A wheeled archive robot stands low because its swivel castors reach up through the steel floor plate, and this part carries one of them. With z = 0 on the plate's top and the swivel axis as centre, it stands beside a 112 mm hole and offers a flat seat at z = 47 mm to the castor's 68 mm square top plate, whose four M6 screws come from below on a 52 mm square; the castor sweeps a radius of 56 mm underneath, and its wheel trails the swivel axis by 18 mm. When the arm reaches out over that corner the castor pushes up with 900 N, and sills add shocks; the rooms are dry, and 400 are needed a year.

The castor needs a bridge over its hole, stiff enough for 900 N and open for the swivelling wheel. I bend one strip of 6 mm S235 into a U, laser cut, and weld its two feet to the floor plate.

The legs stand 118 mm apart inside, so the castor's 56 mm sweep clears each by 3 mm and the feet land on solid plate. The inside height is 47 mm, which sets the seat.

The strip is 76 mm wide, a little more than the castor's plate. The legs' middles are 124 mm apart, and the wheel trails by 18 mm, so the leg that it swivels toward takes 900 × (62 + 18) / 124 = 581 N. Taking the load at the screw rows, the nearer row lies 36 mm from that leg's middle: 581 × 36 / (64 × 6² / 6) = 54 MPa across the holes. That leaves room for shocks against a yield of 235.

The 6 mm top also takes the M6 threads directly, so no nuts have to be held from above.

CAD program (build123d, mm):

```python
"""Castor bracket."""

import math
from functools import cache
from build123d import *

FLOOR_Z, FLOOR_T = 50, 5
FLOOR_TOP = FLOOR_Z + FLOOR_T
CASTOR_H = 102
CASTOR_SCREW = 26
CASTOR_ROOM = 56
BRACKET_T = 6
Z = Vector(0, 0, 1)
STANDING = (Align.CENTER, Align.CENTER, Align.MIN)
CUT = Mode.SUBTRACT


def sin(degrees):
    return math.sin(math.radians(degrees))


def tan(degrees):
    return math.tan(math.radians(degrees))


def at_level(spots, z):
    return [Vector(x, y, z) for x, y in spots]


def square_of(half_x, half_y, middle=(0, 0)):
    return [(middle[0] + x, middle[1] + y) for x in (-half_x, half_x) for y in (-half_y, half_y)]


def outline(*corners):
    """A face through corners (u, v) or (u, v, radius)."""
    edges, ends = [], []
    for k, corner in enumerate(corners):
        before, here, after = (Vector(*c[:2]) for c in (corners[k - 1], corner, corners[(k + 1) % len(corners)]))
        a, b = (before - here).normalized(), (after - here).normalized()
        radius, half = (corner[2] if len(corner) > 2 else 0), a.get_angle(b) / 2
        ends.append((here + a * (radius / tan(half)), here + b * (radius / tan(half))) if radius else (here, here))
        if radius:
            edges.append(Edge.make_three_point_arc(ends[-1][0], here + (a + b).normalized() * (radius / sin(half) - radius), ends[-1][1]))
    edges += [Edge.make_line(p[1], q[0]) for p, q in zip(ends, ends[1:] + ends[:1]) if (p[1] - q[0]).length > 1e-6]
    face = Face(Wire(edges))
    return face if face.normal_at().Z > 0 else -face


def bent(path, t, r):
    """The section of a sheet t thick whose right-hand face follows path, with inside radius r."""
    points = [Vector(*p) for p in path]
    ways = [(q - p).normalized() for p, q in zip(points, points[1:])]
    right, left = [], []
    for k, p in enumerate(points):
        a, b = ways[max(k - 1, 0)], ways[min(k, len(ways) - 1)]
        q, turn = p + (Z.cross(a) + Z.cross(b)) * (t / (1 + a.dot(b))), a.cross(b).Z
        radii = (0, 0) if abs(turn) < 1e-9 else (r + t, r) if turn > 0 else (r, r + t)
        right.append((p.X, p.Y, radii[0]))
        left.append((q.X, q.Y, radii[1]))
    return outline(*right, *left[::-1])


def prism(face, plane, start, end, mode=Mode.ADD):
    """Extrudes a face on plane, between two levels along its normal."""
    extrude(plane.offset(start) * face, end - start, dir=plane.z_dir, mode=mode)


def pegs(spots, way, d, length, mode=Mode.ADD):
    with Locations(*[Plane(Vector(p), z_dir=way) for p in spots]):
        Cylinder(d / 2, length, align=STANDING, mode=mode)


def holes(spots, way, d, depth):
    pegs(spots, way, d, depth, CUT)


SIDE = Plane.YZ  # sketches (y, z), extruded along x


@cache
def make_castor_bracket():
    t, h, y = BRACKET_T, CASTOR_H + BRACKET_T - FLOOR_TOP, CASTOR_ROOM + 9
    with BuildPart() as bracket:
        prism(bent([(y, 0), (y, h), (-y, h), (-y, 0)], t, t), SIDE, -38, 38)
        holes(at_level(square_of(CASTOR_SCREW, CASTOR_SCREW), h), -Z, 6, t)
    return bracket.part


result = make_castor_bracket()
```
